A spur gear pair beside a vehicle's wheel runs in grease in an open-topped sheet box. Design the lid that closes the box toward the wheel.

Datum: the wheel's axis, on the arm's face where the box is mounted; heights are toward the wheel.

- The box runs from -61 to 140 mm lengthwise and 61 mm to each side. Its side walls are 26 mm high and its end walls 24.5 mm.
- Each end wall has two M3 threads, 13 mm high and 90 mm apart.
- The highest thing inside, a screw head, reaches 25 mm. The turning wheel's side begins at 30 mm.
- A hub 92 mm in diameter passes through the lid and turns at 100 rpm. The gear, 116 mm across, is screwed to the hub's inner end after the lid is in place.
- Grease stays in, floor dust out. No load but vibration. 600 a year.

Only 5 mm lies between the screw head and the wheel, so the lid has to be thin sheet. In 1.5 mm DC01 resting on the side walls it occupies 26 to 27.5 mm, which leaves 1 mm below and 2.5 mm above.

The hub passes a 94 mm hole with 1 mm all round. That is a narrow gap and not a seal, so some grease may creep out, but nothing rubs. Since the gear is wider than the hole, the lid goes on the hub first. It can then stay in one piece, with no seam for grease to leak through.

Both ends are folded down 21 mm and lap the outside of the box. Four 3.4 mm holes there take M3 screws from the ends, where the wheel isn't in the way. The box is 201 mm long outside, and folding can put either piece out by some 0.3 mm, so a lid of just that length inside might not go on. Each end therefore has 0.3 mm of play, which makes the lid 201.6 mm long inside; the screws then draw the ends against the box. Laser cutting and two plain bends need no tool of their own, and zinc plating protects the sheet.

The model, in build123d:

```python
"""Gear cover. The guard's lid. It passes between gear and wheel, with a narrow gap round the hub, and goes on the hub before the gear."""

from build123d import *

SKIN = 1.5
HUB_PAD_D = 92
GUARD_R, GUARD_END = 61, 140
COVER_Z, COVER_H, COVER_GAP, COVER_SCREW_Z, COVER_SCREW_PITCH = 27.5, 21, 1, 13, 90
COVER_PLAY = 0.3  # at each end, so that the lid goes over the box as both come from folding
CLEARANCE = {3: 3.4, 4: 4.5, 5: 5.5, 6: 6.6, 8: 9}
X, Y, Z = Vector(1, 0, 0), Vector(0, 1, 0), Vector(0, 0, 1)
LOW = (Align.CENTER, Align.CENTER, Align.MIN)
SIDES = (-1, 1)


def block(x0, x1, y0, y1, z0, z1, mode=Mode.ADD):
    with Locations(((x0 + x1) / 2, (y0 + y1) / 2, (z0 + z1) / 2)):
        Box(abs(x1 - x0), abs(y1 - y0), abs(z1 - z0), mode=mode)


def rod(d, z0, z1, x=0, y=0, mode=Mode.ADD):
    with Locations((x, y, (z0 + z1) / 2)):
        Cylinder(d / 2, abs(z1 - z0), mode=mode)


def drill(points, along, d, depth):
    """Holes that start at the points and run along a direction."""
    with Locations(*[at(p, along) for p in points]):
        Cylinder(d / 2, depth, align=LOW, mode=Mode.SUBTRACT)


def flange(start, end, out, up, height, t, ears=0, relief=False):
    """A square bend of inner radius t and its flange. start to end is the outer corner; the sheet runs out into it and
    is folded up. ears lengthen the flat part at both ends; relief frees a flange that ends inside the sheet's edge."""
    start, run = Vector(start), Vector(end) - Vector(start)
    way, bend = run.normalized(), 2 * t
    if relief:
        with BuildSketch(Plane(start, way, up)) as notch:
            inward = -1 if up.cross(way).dot(out) > 0 else 1
            with Locations((run.length / 2, 0)):
                Rectangle(run.length, 2 * bend)
            with Locations((-0.6 * t, inward * t), (run.length + 0.6 * t, inward * t)):
                SlotOverall(5 * t, 1.2 * t, rotation=90)
        extrude(notch.sketch, amount=t, dir=up, mode=Mode.SUBTRACT)
    with BuildSketch(Plane(start, out, out.cross(up))) as corner:
        with Locations((-bend, bend)):
            Circle(bend)
            Circle(t, mode=Mode.SUBTRACT)
            Rectangle(bend, bend, align=(Align.MIN, Align.MAX), mode=Mode.INTERSECT)
    extrude(corner.sketch, amount=run.length, dir=way)
    with BuildSketch(Plane(start - way * ears, out, out.cross(up))) as flat:
        with Locations((0, bend)):
            Rectangle(t, height - bend, align=(Align.MAX, Align.MIN))
    extrude(flat.sketch, amount=run.length + 2 * ears, dir=way)


def at(point, z_dir=Z, x_dir=None):
    """The place of a piece whose origin lies at the point and whose z points that way."""
    return Location(Plane(point, x_dir or (Y if abs(Vector(z_dir).X) > 0.9 else X), z_dir))


def grid(dx, dy, z=0, x=0, y=0):
    """The corners of a rectangle, or the ends of a line if one side is 0."""
    return [(x + i * dx / 2, y + j * dy / 2, z) for i in (SIDES if dx else (0,)) for j in (SIDES if dy else (0,))]


GUARD_ENDS = (-GUARD_R, GUARD_END)
COVER_SCREWS = [grid(0, COVER_SCREW_PITCH, COVER_SCREW_Z, x) for x in GUARD_ENDS]

with BuildPart() as cover:
    block(SKIN - GUARD_R - COVER_PLAY, GUARD_END - SKIN + COVER_PLAY, -GUARD_R, GUARD_R, COVER_Z - SKIN, COVER_Z)
    rod(HUB_PAD_D + 2 * COVER_GAP, 0, COVER_Z, mode=Mode.SUBTRACT)
    for s, x, screws in zip(SIDES, GUARD_ENDS, COVER_SCREWS):
        end = x + s * (SKIN + COVER_PLAY)
        flange((end, -GUARD_R, COVER_Z), (end, GUARD_R, COVER_Z), X * s, -Z, COVER_H, SKIN)
        drill(screws, X * s, CLEARANCE[3], SKIN + COVER_PLAY)

result = cover.part
```
